A driverless truck carries its navigation sensor and camera in a head above the body. This part holds the head up and hides its wiring. Datum: the column's centre plane, the truck's front face and the floor.

- It stands on a steel foot plate at 1,062 mm and carries the head's steel floor at 1,885 mm.
- It passes an opening in the body 152 mm wide, from 88 to 188 mm back. A removable front cover of 1.5 mm sheet shares that opening and is held by M4 screws 113 mm back, at heights of 1,242, 1,527 and 1,812 mm.
- Plugged cables run the full height and must be laid in from the front.
- On each side an antenna with an M6 stud sits at 148 mm back, 1,480 mm up.
- Inside the left wall is a loudspeaker with a 40 mm mouth, at 149 mm back, 1,687 mm up.
- A push of 300 N at the top must not bend it noticeably, or the sensor loses its aim.
- One per truck, 300 a year.

Cables with plugs on are hard to thread through a closed tube, so I fold a channel that is open to the front. It is 141 mm wide and 79 mm deep, which leaves room for the cover round it in the 152 mm opening.

Stiffness sets the sheet. In 3.04 mm steel the channel has about 569,000 mm⁴ fore and aft. A push of 300 N on its 823 mm height bends it 0.5 mm, at 25 MPa. Plain, weldable S235 is enough for that. A sideways push also twists an open channel; the screwed cover resists this, which is to be tested.

Three 5.4 mm holes in each side take self-clinching M4 nuts, because the thin wall holds too little thread for a cover that comes off often. A 6.6 mm hole on each side takes an antenna.

The loudspeaker gets 19 holes of 4.4 mm, within a 37.4 mm circle that its mouth covers. They are drilled and lightly countersunk outside, where hands touch.

The model, in FreeCAD:

```python
"""Column."""

import math
import FreeCAD as App
import Part
from FreeCAD import Vector

GA11 = 3.04
PL6 = 9.53
PL8 = 12.7
CLEAR = {3: 3.4, 4: 4.5, 5: 5.5, 6: 6.6, 8: 9, 10: 11, 12: 13.5}  # clearance holes, ISO 273
CLINCH = {4: (5.4, 7.9), 5: (6.4, 8.7)}  # shank and body of self-clinching nuts
EDGE_BREAK = 0.3  # off the cut edges that a hand meets, before coating
COLUMN_X = 70.5
COLUMN_LEG = 105
COLUMN_BACK = 184
COLUMN_SCREW_Y, COLUMN_SCREW_Z = 113, (1242, 1527, 1812)
ANTENNA, SPEAKER = (148, 1480), (149, 1687)
HEAD_Z = 1885
SHELF_Z = 1040
FOOT_Z = SHELF_Z + PL8
RIGHT = Vector(1, 0, 0)


def rounded_block(x, back, r):
    """A block from the leg ends to the back, with its two upright back edges rounded."""
    block = Part.makeBox(2 * x, back - COLUMN_LEG, HEAD_Z - COLUMN_Z, Vector(-x, COLUMN_LEG, COLUMN_Z))
    edges = [e for e in block.Edges
             if e.BoundBox.ZLength > 1 and abs(e.CenterOfMass.y - back) < 1e-6]
    return block.makeFillet(r, edges)


def drill(shape, d, points, along, depth):
    return shape.cut([Part.makeCylinder(d / 2, depth, p, along) for p in points])


def circle(pcd, count, first=0, middle=(0, 0)):
    angles = [math.radians(first + 360 * k / count) for k in range(count)]
    return [(middle[0] + pcd / 2 * math.cos(a), middle[1] + pcd / 2 * math.sin(a)) for a in angles]


def beside(points, x=0):
    return [Vector(x, y, z) for y, z in points]


COLUMN_Z = FOOT_Z + PL6
GRILLE_D, GRILLE = 4.4, [SPEAKER, *circle(17, 6, 30, SPEAKER), *circle(33, 12, 0, SPEAKER)]


def make_column():
    outside = rounded_block(COLUMN_X, COLUMN_BACK, 3 + GA11)
    inside = rounded_block(COLUMN_X - GA11, COLUMN_BACK - GA11, 3)
    part = outside.cut(inside)
    part = drill(part, CLINCH[4][0], [Vector(-COLUMN_X, COLUMN_SCREW_Y, z) for z in COLUMN_SCREW_Z], RIGHT, 2 * COLUMN_X)
    part = drill(part, CLEAR[6], beside([ANTENNA], -COLUMN_X), RIGHT, 2 * COLUMN_X)
    part = drill(part, GRILLE_D, beside(GRILLE, -COLUMN_X), RIGHT, GA11)
    part = part.cut([Part.makeCone(GRILLE_D / 2 + EDGE_BREAK, GRILLE_D / 2, EDGE_BREAK, p, RIGHT)
                     for p in beside(GRILLE, -COLUMN_X)])
    return part.removeSplitter()


result = make_column()
Part.show(result)
```
